Fitters reach the battery and switchgear of an inspection robot through an opening in each side of its tower. Design the cover for that opening.

It lies on a flat raised rim of a formed plastic panel. Datum: middle of the rim's lower edge, y up the panel.

- Rim outline: 340 mm wide at the foot, 219 mm at the top, 534 mm high, corner radius 18 mm. Its sides slope outward to the panel, 15° off square, and its edges are rounded 5 mm.
- Opening: 32 mm inside that outline all round.
- M5 nuts behind the rim at x ±149.6, y 20, and x ±93.8, y 514. They are placed by hand and may be 0.5 mm out.
- A knee may press on the middle with 100 N; a few millimetres of give are harmless.
- Handled often, so no sharp edges. Dry and dusty indoors.
- Two per robot, 20 a year.

The rim is flat, so the cover can be a flat sheet: 2 mm 5052 aluminium, laser cut, its edges broken on the router, then powder coated.

Its outline lies 4 mm inside the rim's, which keeps it on the flat just clear of the 5 mm rounding: with sides that slope 15°, this takes up 5 x tan 37.5° = 3.8 mm. That makes it 331 mm wide at the foot, 212 mm at the top and 526 mm high, with 14 mm corners that run parallel to the rim's. It laps the opening by 28 mm on every side.

Four 6.5 mm holes take the M5 screws. The 1.5 mm of play covers the scatter of the nuts and of the formed panel.

For stiffness I treat the sheet as a plate held at its edges over the opening's widest part, 268 mm. 100 N in the middle bends it about 0.016 x 100 x 268² / 52,400 = 2.2 mm. At half the thickness that would be eight times as much.

The part in FreeCAD (millimetres):

```python
"""Lower hatch. It lies on the rim at z = 0; y = 0 is 45.3 mm below the rim's lower edge."""

import math
import FreeCAD as App
import Part
from FreeCAD import Vector

ALU_T = 2
LOOSE = 6.5  # for M5 screws that go into welded or formed pieces
TOWER_Z = 285
TOWER_CORNER = 228
LEAN = 7.1
RAKE = 6.5
RETURN = 40
PLINTHS = [(325, 865), (905, 1242)]


def tan(angle):
    return math.tan(math.radians(angle))


def mirrored(half):
    """A whole outline from its right half."""
    return half + [(-x, y) for x, y in half[::-1] if x]


def bore(shape, d, z0, z1, places=((0, 0),)):
    return shape.cut([Part.makeCylinder(d / 2, z1 - z0, Vector(x, y, z0)) for x, y in places])


def outline(points, inset=0):
    corners = [Vector(x, y, 0) for x, y in points]
    face = Part.Face(Part.makePolygon(corners + corners[:1]))
    return face.makeOffset2D(-inset, join=2) if inset else face


def prism(face, z0, z1, r=0):
    solid = face.translated(Vector(0, 0, z0)).extrude(Vector(0, 0, z1 - z0))
    if r:
        upright = [e for e in solid.Edges if e.BoundBox.ZLength > (z1 - z0) / 2]
        solid = solid.makeFillet(r, upright)
    return solid


def tower_corner(z):
    return TOWER_CORNER - (z - TOWER_Z) * tan(RAKE)


UPWARD = Vector(-tan(LEAN), 0, 1).normalize()


def up_side(z):
    return (z - TOWER_Z) / UPWARD.z


def side_outline(z0, z1, beyond):
    """A trapezoid on the tower's side whose edges run beside the seams."""
    return mirrored([(tower_corner(z) - RETURN + beyond, up_side(z)) for z in (z0, z1)])


def plinth_top(k):
    return side_outline(PLINTHS[k][0] + 5, PLINTHS[k][1] - 5, -13)


def hatch_screws(k):
    return side_outline(PLINTHS[k][0] + 25, PLINTHS[k][1] - 25, -31)


k = 0

lid = prism(outline(plinth_top(k), 4), 0, ALU_T, 14)
lid = bore(lid, LOOSE, 0, ALU_T, hatch_screws(k))

result = lid
Part.show(result)
```
